Design the fixed base of a welding robot, 1,500 a year. Datum: centre of the foot's underside, x forward, y left, z up.

- Pedestal below: four M16 at (±140, ±140), two 10 mm dowels at (150, ±105).
- Reducer above, face at z = 102: 150 mm spigot, nine M10 threads on 118. Its old grease must get out.
- Cable tube on the axis: 60 mm, its flange against z = 83, three M4 on 78.
- Turning waist from z = 167. Its 30 mm stop pin, at radius 134 and z = 148 to 164, must stop at ±169° against 9 kN.
- Connector panel, 210 x 132, at x = -305, z = 70: six M5 at y = ±97, 56 apart.
- Battery hatch, 116 x 90, at (-238, 114, 72), facing left: M4 at ±50, ±37.
- Two cables, 23 and 15 mm, run from panel to tube through seals. Their clips in the cable room: M6 from below, at (-128, 44, 58) and (-128, -46, 58).
- Earth screw in the connector box: M5 at (-172, 0, 105), facing the rear.
- Mastering pin of the waist: 8 mm, from above at (-140, 0).

Tipping moment at the foot 2,900 N m. IP54.

The base joins a reducer, a cable room that is open below and a sealed connector box, so I cast it in one piece of ductile iron, in sand, with one core for the room and the box. Milling from above and below finishes the foot and the seats of reducer and tube, and from the rear the panel's face. The hatch's threads and the grease way are drilled from the left.

The foot is 340 mm square and 20 thick. Tipping pulls 2,900 / 0.28 / 2 = 5.2 kN on each M16 of the lifting side. When the waist points over a corner, one M16 may take 2,900 / 0.396 = 7.3 kN. A drum of 162 mm radius with a 7 mm wall carries a deck, 19 mm thick under the reducer and 9 mm outside it. The reducer sits in a 3 mm recess. The drum ends at z = 165, 2 mm under the waist.

The stop lug stands at the rear. Buttresses beside it rise to z = 144, 4 mm under the pin's path, and cut the pin's lever on the lug from about 56 to 11 mm. A rib of the deck holds a drilled way for old grease to an M12 plug in the left side. The wall between box and cable room has 40 and 30 mm holes for the cable seals. Four 8 mm holes drain the deck into the cable room.

The model, in CadQuery:

```python
"""Base."""

import math
import cadquery as cq

UP = (0, 0, 1)
DOWN = (0, 0, -1)
AFT = (-1, 0, 0)
LEFT = (0, 1, 0)
PITCH = {3: 0.5, 4: 0.7, 5: 0.8, 6: 1, 8: 1.25, 10: 1.5, 12: 1.75, 14: 2, 16: 2, 24: 3}
CLEAR = {3: 3.4, 4: 4.5, 5: 5.5, 6: 6.6, 8: 9, 10: 11, 12: 13.5, 14: 15.5, 16: 18}
DRAFT, BLEND = 1.2, 4
LEAD_IN = 0.5
CHAMFER = (LEAD_IN, 45)


class Holes:
    """Like holes: their mouths, the way out of the metal, diameter, depth, tapped length, counterbore (diameter, depth), reamed length."""

    def __init__(self, at, out, d, depth, thread=0, sink=(0, 0), reamed=0):
        self.at, self.out, self.d, self.depth = at, out, d, depth
        self.thread, self.sink, self.reamed = thread, sink, reamed


class Seat:
    """A stepped bore: its mouth, the way out of the metal, each step's diameter and depth from the mouth, and the lead-ins by their steps."""

    def __init__(self, at, out, steps, leads={0: CHAMFER}):
        self.at, self.out, self.steps, self.leads = at, out, steps, leads


def polar(r, degrees, centre=(0, 0)):
    return centre[0] + r * math.cos(math.radians(degrees)), centre[1] + r * math.sin(math.radians(degrees))


def ring(d, count, start=0, centre=(0, 0)):
    return [polar(d / 2, start + 360 * k / count, centre) for k in range(count)]


def grid(us, vs):
    return [(u, v) for u in us for v in vs]


def on_x(x, points):
    return [(x, y, z) for y, z in points]


def on_y(y, points):
    return [(x, y, z) for x, z in points]


def on_z(z, points):
    return [(x, y, z) for x, y in points]


def tapped(at, out, size, length, spare=3):
    """Blind threads, drilled so many spare pitches deeper than the tap goes."""
    return Holes(at, out, size, length + spare * PITCH[size], length)


def zero_hole(at, out, length, through=False, d=8):
    """One of the two reamed holes that take an axis's mastering pin in the pose as drawn."""
    return Holes([at], out, d, length + 2 * (not through), reamed=length)


class RV_50C:
    """A cycloidal reducer: its output diameter and output screw ring."""
    output = 150
    output_holes = ring(118, 9)


O_GROOVE = (2.7, 1.6)
CORD = 2
DECK_O_RING = 100
TRUNK_D = 23
WELD_D = 15
CLIP_FOOT = 10
FOOT_W, FOOT_T = 340, 20
FOOT_BOLTS = grid((-140, 140), (-140, 140))
FOOT_PINS = [(150, -105), (150, 105)]
DRUM_R, DRUM_H, DRUM_WALL = 162, 165, 7
DECK_UNDER, DECK_TOP = 83, 105
PANEL_X, CASE_W, CASE_H = -305, 220, 140
PANEL_Z = CASE_H / 2
PANEL_SCREWS = grid((-97, 97), (-56, 0, 56))
PANEL_WINDOW = (178, 111)
BATTERY_AT, BATTERY_Y = (-238, 72), 114
BATTERY_WINDOW, BATTERY_COVER = (88, 62), (116, 90)
BATTERY_SCREWS = grid((-50, 50), (-37, 37))
REDUCER_1_Z = DECK_TOP - 3
TUBE_D = 60
TUBE_SCREWS = ring(78, 3, 60)
BASE_CLIP_X, BASE_CLIP_Z = -128, 58
ENTRY_X, TRUNK_ENTRY, WELD_ENTRY = -170, (22.5, 44.5, 40), (-28.5, 48.5, 30)  # sealed ways out of the connector box: y, z and hole
BASE_SEAT = Seat((0, 0, DECK_TOP), UP, [(RV_50C.output, 3), (DECK_O_RING + 2 * CORD, 3 + O_GROOVE[1]), (TUBE_D, DECK_TOP - DECK_UNDER)])
TUBE_SEAT = Seat((0, 0, DECK_UNDER), DOWN, [(TUBE_D + 2 * O_GROOVE[0], O_GROOVE[1])])
BASE_EARTH = tapped([(-172, 0, 105)], AFT, 5, 8)
BASE_CLIPS = tapped(on_z(BASE_CLIP_Z, [(BASE_CLIP_X, TRUNK_ENTRY[0] + TRUNK_D / 2 + CLIP_FOOT), (BASE_CLIP_X, WELD_ENTRY[0] - WELD_D / 2 - CLIP_FOOT)]), DOWN, 6, 14)
BASE_CARRIER = Holes(on_z(DECK_UNDER, RV_50C.output_holes), DOWN, CLEAR[10], REDUCER_1_Z - DECK_UNDER)
BASE_DRAINS = Holes(on_z(DECK_TOP - 7, [polar(125, a) for a in (30, 120, 240, 330)]), UP, 8, 10)
BASE_TUBE = tapped(on_z(DECK_UNDER, TUBE_SCREWS), DOWN, 4, 10)
OUTLET_X, OUTLET_Y, OUTLET_Z, OUTLET_PLUG = -10, 45, 92.5, 12  # old grease leaves under reducer 1, and runs through a rib of the deck to a plug in the drum's left side
BASE_SUMP = Holes([(OUTLET_X, OUTLET_Y, REDUCER_1_Z)], UP, 6, REDUCER_1_Z - OUTLET_Z)
BASE_OUTLET = Holes([(OUTLET_X, DRUM_R, OUTLET_Z)], LEFT, OUTLET_PLUG, DRUM_R - OUTLET_Y + 4, OUTLET_PLUG + 4)
STOP_TOP, ZERO_1_X = 161, -140
BASE_ZERO = zero_hole((ZERO_1_X, 0, STOP_TOP), UP, 12)
BASE_FOOT = Holes(on_z(FOOT_T, FOOT_BOLTS), UP, CLEAR[16], FOOT_T, sink=(32, 2))
BASE_PINS = Holes(on_z(0, FOOT_PINS), DOWN, 10, FOOT_T, reamed=FOOT_T)
BASE_PANEL = tapped(on_x(PANEL_X, [(y, PANEL_Z + z) for y, z in PANEL_SCREWS]), AFT, 5, 10)
BASE_BATTERY = tapped(on_y(BATTERY_Y, [(BATTERY_AT[0] + x, BATTERY_AT[1] + z) for x, z in BATTERY_SCREWS]), LEFT, 4, 6)


def level(z):
    return cq.Workplane("XY", origin=(0, 0, z))


def side(y):
    """Sketched in x and z; its normal points to the right."""
    return cq.Workplane("XZ", origin=(0, y, 0))


def front(x):
    return cq.Workplane("YZ", origin=(x, 0, 0))


def wrap(plane, circles):
    """The outline of a band that is laid anticlockwise round circles (u, v, radius) on a workplane."""
    pairs = list(zip(circles, circles[1:] + circles[:1]))
    normals = [math.degrees(math.atan2(b[1] - a[1], b[0] - a[0]) - math.acos((a[2] - b[2]) / math.dist(a[:2], b[:2])))
               for a, b in pairs]
    outline = plane.moveTo(*polar(circles[0][2], normals[-1], circles[0]))
    for k, (a, b) in enumerate(pairs):
        sweep = (normals[k] - normals[k - 1]) % 360
        outline = (
            outline
            .threePointArc(polar(a[2], normals[k - 1] + sweep / 2, a), polar(a[2], normals[k], a))
            .lineTo(*polar(b[2], normals[k], b))
        )
    return outline.close()


def corners(u0, u1, v0, v1, r):
    return [(u0 + r, v0 + r, r), (u1 - r, v0 + r, r), (u1 - r, v1 - r, r), (u0 + r, v1 - r, r)]


def oblong(plane, width, height, r, centre=(0, 0)):
    return wrap(plane, corners(centre[0] - width / 2, centre[0] + width / 2, centre[1] - height / 2, centre[1] + height / 2, r))


def turned(profile, at=(0, 0, 0), out=UP):
    """A profile of (radius, height) points revolved about an axis."""
    axis = cq.Vector(*out)
    across = cq.Vector(axis.z, axis.x, axis.y)
    plane = cq.Plane(at, across, across.cross(axis))
    return cq.Workplane(plane).polyline(profile).close().revolve(360, (0, 0), (0, 1))


def drill(body, *patterns):
    """Drills, counterbores and taps a body. Blind holes end in the drill's point."""
    tools = []
    for h in patterns:
        r, sized = (h.d - (PITCH[h.d] if h.thread else 0.2)) / 2, h.thread + h.reamed
        profile = [(0, 0), (h.sink[0] / 2, 0), (h.sink[0] / 2, -h.sink[1]), (h.d / 2, -h.sink[1])] if h.sink[0] else [(0, 0), (h.d / 2, 0)]
        if 0 < sized < h.depth:
            profile += [(h.d / 2, -sized), (r, -sized), (r, -h.depth), (0, -h.depth - r * math.tan(math.radians(20)))]
        else:
            profile += [(h.d / 2, -h.depth), (0, -h.depth)]
        for p in h.at:
            tools += turned(profile, p, h.out).vals()
    return body.cut(cq.Workplane("XY").newObject(tools))


def bore(body, *seats):
    """Bores stepped seats with their lead-ins into a body."""
    for seat in seats:
        profile, top = [(0, 0)], 0
        for k, (d, depth) in enumerate(seat.steps):
            lead, angle = seat.leads.get(k, (0, 0))
            mouth = [(d / 2 + lead * math.tan(math.radians(angle)), -top)] if lead else []
            profile, top = profile + mouth + [(d / 2, -top - lead), (d / 2, -depth)], depth
        body = body.cut(turned(profile + [(0, -top)], seat.at, seat.out))
    return body


def outlet_rib(z, way):
    plane = cq.Plane((OUTLET_X, 0, z), (0, 1, 0), way)
    return wrap(cq.Workplane(plane), [(y, 0, 11) for y in (62, DRUM_R - 13)])


def base_form():
    foot = oblong(level(0), FOOT_W, FOOT_W, 12).extrude(FOOT_T, taper=DRAFT).faces(">Z").edges().fillet(2)
    drum = foot.union(turned([(0, 10), (DRUM_R + 5, 10), (DRUM_R + 5, FOOT_T - 1), (DRUM_R + 1, FOOT_T + 4), (DRUM_R - 2, DRUM_H), (0, DRUM_H)]))
    # connector box
    case = (
        wrap(level(0), corners(PANEL_X - 20, -60, -CASE_W / 2 - 1, CASE_W / 2 + 1, 10))
        .extrude(CASE_H, taper=DRAFT)
        .faces(">Z").edges().fillet(5)
    )

    def joint(edge):
        """Whether an edge is where the connector box meets the foot and drum."""
        middle = cq.Vertex.makeVertex(*edge.positionAt(0.5).toTuple())
        return all(middle.distance(piece.val()) < 0.01 for piece in (drum, case))

    form = drum.union(case).edges().filter(joint).fillet(BLEND)
    # its shoulders on the drum
    form = form.union(
        wrap(level(10), corners(-168, -40, -122, 122, 22))
        .extrude(CASE_H - 6, taper=DRAFT)
        .faces(">Z").edges().fillet(8)
    )
    form = form.union(oblong(side(BATTERY_Y), *BATTERY_COVER, 6, BATTERY_AT).extrude(12))
    form = form.cut(front(PANEL_X).circle(200).extrude(-30))
    inner = DRUM_R - DRUM_WALL
    form = form.cut(turned([(0, DECK_TOP), (81, DECK_TOP), (84, DECK_TOP - 7), (inner - 7, DECK_TOP - 7), (inner - 3, DECK_TOP - 3), (inner - 1, DRUM_H + 9), (0, DRUM_H + 9)]))
    return (
        form
        .union(wrap(level(DECK_TOP - 8), corners(-inner - 4, -117, -15, 15, 6)).extrude(STOP_TOP - DECK_TOP + 8, taper=4))  # stop lug of axis 1
        .union(wrap(level(DECK_TOP - 8), corners(-137, -121, -56, 56, 6)).extrude(STOP_TOP - DECK_TOP - 9, taper=3))  # its buttresses, under the pin's path
        .union(outlet_rib(DECK_TOP - 8, UP).extrude(5, taper=5))
    )


def base_room():
    """The cable room under the deck, and the inside of the connector box with its two windows and two cable entries."""
    inner = DRUM_R - DRUM_WALL
    room = turned([(0, 0), (inner + 1, 0), (inner - 1, DECK_UNDER + 2), (inner - 5, DECK_UNDER + 6), (76, DECK_UNDER + 6), (72, DECK_UNDER + 1),
                   (72, DECK_UNDER), (0, DECK_UNDER)])
    for x, y, z in BASE_CLIPS.at:
        plane = cq.Plane((x, y, DECK_UNDER + 7), (1, 0, 0), DOWN)
        room = room.cut(cq.Workplane(plane).circle(10).extrude(DECK_UNDER + 7 - z, taper=2))
    room = room.cut(outlet_rib(DECK_UNDER + 7, DOWN).extrude(6.5, taper=5))
    case = (
        wrap(front(PANEL_X + 15), corners(-CASE_W / 2 + 8, CASE_W / 2 - 8, 7, CASE_H - 7, 8))
        .extrude(160)
        .faces(">X").edges().fillet(4)
        .cut(level(0).circle(DRUM_R + 1).extrude(DRUM_H))
        .cut(cq.Workplane("YZ", origin=BASE_EARTH.at[0]).circle(8).extrude(15))  # earth boss
        .cut(wrap(front(ENTRY_X), [(y, z, d / 2 + 6) for y, z, d in (TRUNK_ENTRY, WELD_ENTRY)]).extrude(25))
    )
    room = room.union(case)
    for y, z, d in (TRUNK_ENTRY, WELD_ENTRY):
        room = room.union(front(ENTRY_X - 5).center(y, z).circle(d / 2).extrude(35))
    return (
        room
        .union(oblong(front(PANEL_X - 45), *PANEL_WINDOW, 8, (0, PANEL_Z)).extrude(70))
        .union(oblong(side(BATTERY_Y + 40), *BATTERY_WINDOW, 6, BATTERY_AT).extrude(70))
    )


base = base_form().cut(base_room())
base = bore(base, BASE_SEAT, TUBE_SEAT)
base = drill(base, BASE_FOOT, BASE_PINS, BASE_CARRIER, BASE_TUBE, BASE_CLIPS, BASE_PANEL, BASE_BATTERY, BASE_DRAINS, BASE_EARTH, BASE_OUTLET, BASE_ZERO)
base = drill(base, BASE_SUMP)

result = base
```
